- Holds the bushes of a 50 mm pin in the arm of a rock breaker. Two go through the stick, one through the link that tilts the hammer.
- Measured from the arm's centre plane, alike on both sides:
  - the plates that hold it end at 86 on the stick and at 80 on the link;
  - the fork that swings round it starts at 105.
- Between boss and fork at each end: a bush flange 4.5 thick and 80 across, 2 of shims, and 0.5 of float.
- Bushes: bronze, 62 outside, 55 long under the flange, pressed in from each end.
- Load: up to 210 kN across the pin, with hammer shock.
- Room: 120 across.
- Make 120 a year.

The fork, flange, shims and float put each end at 105 − 7 = 98, so the boss is 196 long. It then stands 12 out of the stick's plates and 18 out of the link's. That is room for an ordinary fillet weld, so the ends need only a 1 mm chamfer and no weld bevel.

It is turned from S355 hollow bar, 90 outside with a 62 bore. The 14 mm wall backs the bushes, and the end face, 88 across inside its chamfer, carries the whole 80 mm flange.

Both bushes share one straight bore. It is left under size and cut after the boss is welded in, because the weld's heat would distort a finished seat. The 86 mm between the bushes is left open and holds grease. A 1 mm lead-in at each mouth starts the bushes straight.

The model, in build123d:

```python
"""Nose boss. One end is on z = 0, and the arm's centre plane is at z = 98."""

from build123d import *

LEAD_IN = 1
SMALL_PIN = 50
BUSH_WALL = 6
SMALL_BOSS = 90
PIVOT_HALF = 98  # half the length of the bosses that carry the bushes
LOW = (Align.CENTER, Align.CENTER, Align.MIN)
outside = SMALL_BOSS
bore = SMALL_PIN + 2 * BUSH_WALL
length = 2 * PIVOT_HALF
bevels = (LEAD_IN, LEAD_IN)

with BuildPart() as piece:
    Cylinder(outside / 2, length, align=LOW)
    for end, bevel in zip((0, -1), bevels):
        chamfer(piece.edges().filter_by(GeomType.CIRCLE).sort_by(Axis.Z)[end], bevel)
    Hole(bore / 2)
    chamfer(piece.edges().filter_by(GeomType.CIRCLE).group_by(SortBy.RADIUS)[0], LEAD_IN)

result = piece.part
```
